After its magnets are fitted, a servo rotor of about 1.6 kg is balanced by taking metal away at both ends. The core and magnets must not be drilled, so each end needs a piece to drill.

- The shaft's seat is 28.06 mm across, of steel. The piece must stay tight on it from 20 to 110 C, at up to 5000 rpm.
- It lies against the core's end face. At the front, a shaft collar stands 4 mm from that face; at the rear, 5 mm of shaft is free.
- Magnets are slid onto the core from the end, past this piece, along flats 27.2 mm from the axis.
- It must not lead magnetic flux from pole to pole across the end of the core.
- 40,000 a year, two to a motor.

A steel ring would bridge the poles, so I use aluminium 6061-T6, which is also easy to drill. The ring is turned from tube and parted off, so little metal is wasted in the bore.

The outside is 54 mm. That is a radius of 27.0 mm, 0.2 mm inside the flats, and the magnets slide past it. Going as far out as they allow makes each drilled hole count for more.

The bore is 28 mm on the 28.06 mm seat. At 110 C the aluminium has outgrown the steel by about 0.03 mm, so half of the 0.06 mm grip remains.

The ring is 4 mm thick, to fill the space between collar and core. That allows holes 3 mm deep without touching the core, if they are cut with a flat-bottomed drill or an end mill. One such hole of 6 mm takes out 0.23 g. An ordinary 6 mm drill has a point 1.8 mm long: at 3 mm of full width it would be 4.8 mm deep and in the core, and stopped with its tip at 3 mm it takes out only 0.14 g. All edges have a 0.5 mm chamfer, which leads the ring onto its seat, and the ring goes on either way round.

The model, in FreeCAD:

```python
"""Balance ring."""

import FreeCAD as App
import Part
from FreeCAD import Vector

BREAK = 0.5  # lead-in chamfers
CORE_BORE = 28
BALANCE_D, BALANCE_T = 54, 4


def section(corners):
    """Half a section (radius, z), to be revolved."""
    points = [Vector(r, 0, z) for r, z in corners]
    return Part.Face(Part.makePolygon(points + points[:1]))


def ring(outer, inner, z0, z1, edge):
    """The section of a ring between two diameters, with chamfered edges."""
    a, b, e = inner / 2, outer / 2, edge
    return [(a, z0 + e), (a + e, z0), (b - e, z0), (b, z0 + e), (b, z1 - e), (b - e, z1), (a + e, z1), (a, z1 - e)]


balance = section(ring(BALANCE_D, CORE_BORE, 0, BALANCE_T, BREAK)).revolve(Vector(0, 0, 0), Vector(0, 0, 1), 360)

result = balance
Part.show(result)
```
